- This part carries a motor out from the hub of a multi-rotor aircraft. All positions are from its inner end.
- Inner end: sits in a socket with a 25.1 mm bore, 47 mm deep, against a shoulder. An M3 key screw enters from above at 36 mm.
- Outer end: held in a 25 mm clamp, 13 mm long and centred at 340 mm. Another M3 key screw enters from above there. Nothing may stand out beyond the clamp.
- The motor's axis crosses the tube's axis at 374 mm.
- Load: 27 N upward at the motor, which should move by no more than 1.5 mm.
- Two 3.5 mm leads and one of 1.6 mm run inside. They leave the outer end through a push-in rubber grommet with a 20 mm bore, whose 0.5 mm lip lies on the tube's end.
- Outdoor use. Six to an aircraft, 360 a year, and every gram counts six times.

Socket and clamp settle the outside at 25 mm, so the wall is the main choice. The greatest moment is at the socket's mouth: 27 N x 327 mm = 8.8 N·m. With a 0.8 mm wall the section modulus is 357 mm³ and the stress 25 MPa. Even three times that at the edge of a key hole is far below the 240 MPa or so at which 6061-T6 yields.

Stiffness decides. The motor rises about 1 mm, inside the 1.5 mm allowed. A 1.2 mm wall would add 27 g to a 57 g tube, or 160 g to the aircraft.

The tube is sawn to 346 mm, so it ends 0.5 mm inside the clamp's outer face, and the grommet's lip comes flush with that face. Two 3.2 mm holes, at 36 and 340 mm, go through the upper wall only. They lie in one line, so the key screws also set the motor upright. The 23.4 mm bore takes the grommet, which keeps the leads off the sawn edge and whose 20 mm bore leaves them ample room.

CAD program (FreeCAD, mm):

```python
"""Arm tube."""

import FreeCAD as App
import Part
from FreeCAD import Vector

TUBE_D = 25
TUBE_WALL = 0.8
KEY_HOLE = 3.2
SOCKET_MOUTH = 37
SOCKET_DEPTH = 47
KEY_X = -11
ARM_L, POD_AT = 346, 364
CLAMP_X = -34
ARM_KEYS = (SOCKET_DEPTH + KEY_X, POD_AT + CLAMP_X - SOCKET_MOUTH + SOCKET_DEPTH)
d = TUBE_D
wall = TUBE_WALL
length = ARM_L
keys = ARM_KEYS

p = Part.makeCylinder(d / 2, length).cut(Part.makeCylinder(d / 2 - wall, length))
p.rotate(Vector(0, 0, 0), Vector(0, 1, 0), 90)
for x in keys:
    p = p.cut(Part.makeCylinder(KEY_HOLE / 2, d, Vector(x, 0, 0)))

result = p
Part.show(result)
```
